A short cross shaft in a robot's wrist carries 60 N m at peak from a ring gear at one end to a mitre gear at the other. Lengths are from the mitre gear's bolting face. That gear has a recess, 56 mm across and 5.5 mm deep, and holes for eight M5 screws on a 44 mm circle. Two taper roller bearings of 25 mm bore fill the stretch from 6.5 to 44.5 mm. The ring gear, also of 25 mm bore, sits from 45 to 78.5 mm; it takes an 8 × 7 × 28 mm key centred at 63 mm, and a plate with an M8 screw in the shaft's end must clamp it. It slides on and off while the mesh is set. Two shims set the meshes, one before the bearings and one behind them; each is drawn at 0.5 mm and may be 0.2 to 0.8 mm. The shaft runs in oil, and 3,000 are made a year.

One end needs a wide face for the mitre gear; the rest must pass through bearings and ring gear from the other side. So the shaft is a flange and a single 25 mm diameter, turned from tempered 42CrMo4.

The flange is 56 mm across, to centre the gear's recess, and 6 mm thick. Its rear face is the bearings' shoulder, with a 0.5 mm shim between. Eight M5 screws at 7 kN and 0.1 friction hold 8 × 7 × 0.1 × 22 mm = 123 N m, so no key is needed there.

In the 25 mm part, 60 N m gives 20 MPa of shear before the keyway's effect. The keyway is 4 mm deep and runs out through the end. The key's flank in the gear sees 4,800/(28 × 3) = 57 MPa.

The shaft ends at 77 mm, 1.5 mm inside the gear, so that the plate clamps the gear and not the shaft. With both shims at 0.2 mm the gear ends at 77.9 mm, and the shaft is still 0.9 mm inside. A 78 mm shaft would then meet the plate with 0.1 mm still to go, leaving gear and bearings loose. The journal is ground. If it met the flange in a sharp corner, the wheel would leave a radius there and the shim could not lie flat. So a relief groove 2 mm wide and 0.3 mm deep runs round the journal beside the flange; its corner radius is 0.2 mm at most, to stay below the shim. On the groove's 24.4 mm diameter, 60 N m gives 21 MPa of shear before the notch's effect.

CAD program (CadQuery, mm):

```python
"""J6 shaft."""

import math
import cadquery as cq

DRILL_POINT = 140
PITCH = 1.25  # M8
PILOT_PLAY = 0.04

SHAFT_BEARING_BORE = 25
BEVEL_CIRCLE = 44
J6_KEY = (8, 7, 28)
J6_KEY_AT = 63
J6_RELIEF = (2, 0.3)  # width and depth of the groove where the grinding wheel runs out; its corners, drawn sharp, have a radius of 0.2 at most
# The shaft ends at 77, inside the ring gear even with the thinnest shims, so that the end plate clamps the gear
LENGTH = 77
FLANGE = 6
CHAMFER = 0.5

flange_r = (56 - PILOT_PLAY) / 2
shaft_r = SHAFT_BEARING_BORE / 2
relief_r = shaft_r - J6_RELIEF[1]

shaft = (
    cq.Workplane("XZ")
    .polyline([
        (0, 0),
        (flange_r - CHAMFER, 0),
        (flange_r, CHAMFER),
        (flange_r, FLANGE - CHAMFER),
        (flange_r - CHAMFER, FLANGE),
        (relief_r, FLANGE),
        (relief_r, FLANGE + J6_RELIEF[0]),
        (shaft_r, FLANGE + J6_RELIEF[0]),
        (shaft_r, LENGTH - CHAMFER),
        (shaft_r - CHAMFER, LENGTH),
        (0, LENGTH),
    ])
    .close()
    .revolve(360, (0, 0), (0, 1))
)

# end thread
thread_r, drill_r = 8 / 2, 6.8 / 2
thread_end = LENGTH - 16 - 2 * PITCH
drill_end = LENGTH - 16 - 4 * PITCH
end_thread = (
    cq.Workplane("XZ")
    .polyline([
        (0, drill_end - drill_r / math.tan(math.radians(DRILL_POINT / 2))),
        (drill_r, drill_end),
        (drill_r, thread_end),
        (thread_r, thread_end),
        (thread_r, LENGTH),
        (0, LENGTH),
    ])
    .close()
    .revolve(360, (0, 0), (0, 1))
)

# bevel gear threads
bevel_gear_threads = (
    cq.Workplane("XY")
    .polarArray(BEVEL_CIRCLE / 2, 0, 360, 8)
    .circle(5 / 2)
    .extrude(FLANGE)
)

# keyway
keyway = (
    cq.Workplane("YZ", origin=(shaft_r - 4, 0, J6_KEY_AT + 1))
    .rect(J6_KEY[0], J6_KEY[2] + 9)
    .extrude(4 + 0.5)
    .edges("|X")
    .fillet(3)
)

result = shaft.cut(end_thread).cut(bevel_gear_threads).cut(keyway)
```
